We need the arm that carries one motor of a racing quadcopter. Datum: the craft's centre, x sideways, y lengthways; the other corners are mirror images.

- Motor axis at (57.5, 63.5), held by four M2 screws on a 12 mm circle.
- Two plates clamp the root from about 56 mm inward of the motor. M3 screws pass at (13.5, 23.5) and (4.5, 13).
- A board screw's head, 3.8 mm across and 2 mm high, hangs from the upper plate at (10, 10). The arm must slide out past it with only its own screws undone.
- A 16 mm battery strap crosses at y = 0. The opposite arm begins at x = 0.
- Motor leads run along the top under a cover 8.8 mm wide, from 11.5 to 53.8 mm inward of the motor.

A crash puts 150 N on the motor, up or down, and must leave no bend. Outdoor use; keep it light. 1,200 a year.

Bending under 150 N settles this part. In 7075-T6, 4 mm thick and 10.5 mm wide, the weakest section lies 48 mm from the motor, where a window leaves 6.9 mm of width. It yields at 500 × (6.9 × 4² / 6) / 48 = 190 N. At 3 mm it would yield at 108 N.

Three windows under the cover save metal. They are 6, 5 and 3.6 mm wide, narrowing toward the root as the bending moment grows.

All holes go straight through and both faces are alike, so the arm can be turned over for the mirrored corners. One program then drills and routes all 1,200 from sheet, and they are anodised.

The root stops 0.05 mm short of the centreline and 8.3 mm from the cross axis, which leaves the strap its lane. An open notch passes the board screw's head with 0.4 mm to spare and lets the arm slide outward.

CAD program (FreeCAD, mm):

```python
"""Arm. Origin: the motor's axis, at the lower face; x runs outward along the arm, turned 46 degrees from the craft's x toward its y."""

import math

import FreeCAD as App
import Part
from FreeCAD import Vector

MOTOR_X, MOTOR_Y = 57.5, 63.5  # rotor axes: 171 across the diagonal
ARM_ANGLE = 46
ARM_T = 4
POST_X = 13.5
POST_Y = 23.5
ROOT_X, ROOT_Y = 4.5, 13  # inner arm screws
STACK = 20  # 20 x 20 M2 board pattern
M2_CLEAR, M3_CLEAR = 2.2, 3.2
ARM_W, ROOT_FLANK, ROOT_GAP = 10.5, 7.3, 0.05
ARM_POINT, ARM_HEEL, ARM_PAD = (11.4, 11.4), (5.8, -8), (-3, -8)
ARM_FLARE, ARM_NECK, ARM_SHOULDER = -22, -48, -57
STRAP_LANE = 16.6  # the pack's strap runs between the two lower plates and between the front and rear roots, clear of the boards
ROOT_KEY = [(5.2, STRAP_LANE / 2), (ROOT_GAP, STRAP_LANE / 2), (ROOT_GAP, 15)]  # left and right roots butt on each other
ARM_WINDOWS = [(-52.5, -40.5, 3.6), (-38.5, -26.5, 5), (-24.5, -12.5, 6)]  # from, to and width; they lie under the wire cover
MOTOR_PCD, MOTOR_RELIEF = 12, 5  # four M2 on a 12 circle
HEAD_ROOM = 4.6  # an open notch clears the stack screw's head, so that an arm slides out with its two screws undone


def on_arm(x, y):
    """A point of the frame, in the coordinates of the rear left arm."""
    p = App.Rotation(Vector(0, 0, 1), -ARM_ANGLE).multVec(Vector(x - MOTOR_X, y - MOTOR_Y, 0))
    return p.x, p.y


def polyline(*points):
    """The straight edges through the points."""
    return Part.makePolygon([Vector(x, y, 0) for x, y in points]).Edges


def flare_arc(start, end):
    """An arc that leaves start along x and runs to end."""
    dx, dy = end[0] - start[0], end[1] - start[1]
    radius = (dx**2 + dy**2) / (2 * dy)  # negative when it bends toward -y
    turn = math.atan2(dy, dx)
    middle = Vector(start[0] + radius * math.sin(turn), start[1] + radius * (1 - math.cos(turn)), 0)
    return Part.Arc(Vector(*start, 0), middle, Vector(*end, 0)).toShape()


def slot(start, end, width):
    """A window along x with round ends, as a solid."""
    r = width / 2
    a, b = start + r, end - r
    wire = Part.Wire([
        Part.LineSegment(Vector(a, -r, 0), Vector(b, -r, 0)).toShape(),
        Part.Arc(Vector(b, -r, 0), Vector(end, 0, 0), Vector(b, r, 0)).toShape(),
        Part.LineSegment(Vector(b, r, 0), Vector(a, r, 0)).toShape(),
        Part.Arc(Vector(a, r, 0), Vector(start, 0, 0), Vector(a, -r, 0)).toShape(),
    ])
    return Part.Face(wire).extrude(Vector(0, 0, ARM_T))


def hole(x, y, diameter):
    return Part.makeCylinder(diameter / 2, ARM_T + 2, Vector(x, y, -1))


half, notch = ARM_W / 2, tuple(v + HEAD_ROOM / 2 for v in on_arm(STACK / 2, STACK / 2))
heel = (notch[0], -half)

plan = Part.Wire(
    polyline((ARM_FLARE, -half), heel, notch, *[on_arm(*p) for p in ROOT_KEY], (ARM_SHOULDER, ROOT_FLANK), (ARM_NECK, half), (ARM_FLARE, half))
    + [flare_arc((ARM_FLARE, half), ARM_POINT)]
    + polyline(ARM_POINT, ARM_HEEL, ARM_PAD)
    + [flare_arc((ARM_FLARE, -half), ARM_PAD)]
)
arm = Part.Face(plan).extrude(Vector(0, 0, ARM_T))

for corner, radius in ((ARM_POINT, 1.5), (ARM_HEEL, 3), (ARM_PAD, 10), ((ARM_NECK, half), 15), ((ARM_SHOULDER, ROOT_FLANK), 8), (heel, 1), (notch, 2), (on_arm(*ROOT_KEY[0]), 2), (on_arm(*ROOT_KEY[1]), 0.8)):
    middle = Vector(*corner, ARM_T / 2)
    edge = min(arm.Edges, key=lambda e: e.CenterOfMass.distanceToPoint(middle))
    arm = arm.makeFillet(radius, [edge])

cuts = [slot(start, end, width) for start, end, width in ARM_WINDOWS]
cuts.append(hole(0, 0, MOTOR_RELIEF))
for i in range(4):
    angle = math.radians(45 + 90 * i)
    cuts.append(hole(MOTOR_PCD / 2 * math.cos(angle), MOTOR_PCD / 2 * math.sin(angle), M2_CLEAR))
for x, y in (on_arm(POST_X, POST_Y), on_arm(ROOT_X, ROOT_Y)):
    cuts.append(hole(x, y, M3_CLEAR))

result = arm.cut(cuts)
Part.show(result)
```
